We need the upright post at the end of a bender's handle. It stands on a flat steel bar 10 mm thick with a 10.5 mm hole, and an M10 x 25 bolt comes up through the bar from below. Heights are from the bar's top face.

A turning hand grip, 84 mm long, sits on the post with its foot at 39.6 mm. Its bore is 13 mm, and the floor of the recess in its top is 71.5 mm above its foot. An M8 x 16 screw with a 1.6 mm washer keeps it on. The hand pulls 160 N at the grip's middle.

An M8 adjusting screw crosses the post at 28 mm height, pointing at the machine's pivot. It pushes back with 1650 N, and with 3025 N in an overload, which the post must stand. A thin M8 nut locks it against the post. Quantity is 300 a year.

The adjusting screw loads this post far more than the hand does, so the body is thick: 22 mm across and 39.5 mm high, turned from C45 bar. In an overload the screw tries to tip it with 3025 x 28 mm = 85 N m. Over the 11 mm radius of its foot that adds about 7.7 kN to the M10 bolt. The thread for that bolt is 20 mm deep and stops 4 mm short of the M8 cross hole.

Above the shoulder a 12.9 mm spindle carries the grip with 0.1 mm of clearance. The hand bends it with 160 x 42 mm = 6.7 N m, only 32 MPa. The spindle is 72 mm long, so its end stands above the grip's recess floor. The washer then clamps on the spindle and the grip stays free to turn. The top thread is M8, 24 mm deep.

CAD program (FreeCAD, mm):

```python
"""Handle stud."""

import FreeCAD as App
import Part
from FreeCAD import Vector

EDGE = 0.5
STUD_D, STUD_H, SUPPORT_Z = 22, 39.5, 28
STUD_TAP = 20
SPINDLE_D, SPINDLE_TAP = 12.9, 24
GRIP_H = 84
RECESS_H = 12.5
SPINDLE_H = GRIP_H - RECESS_H + 0.5
TOP_Z = STUD_H + SPINDLE_H

spindle = Part.makeCylinder(SPINDLE_D / 2, SPINDLE_H, Vector(0, 0, STUD_H))
top_edges = [e for e in spindle.Edges if e.BoundBox.ZMin > TOP_Z - EDGE]
spindle = spindle.makeChamfer(EDGE, top_edges)

stud = Part.makeCylinder(STUD_D / 2, STUD_H).fuse(spindle)
stud = stud.cut(Part.makeCylinder(10 / 2, STUD_TAP))  # M10
stud = stud.cut(
    Part.makeCylinder(8 / 2, SPINDLE_TAP, Vector(0, 0, TOP_Z - SPINDLE_TAP))
)  # M8
for side in (1, -1):
    stud = stud.cut(
        Part.makeCylinder(4, STUD_D, Vector(0, 0, SUPPORT_Z), Vector(side, 0, 0))
    )  # M8

result = stud
Part.show(result)
```
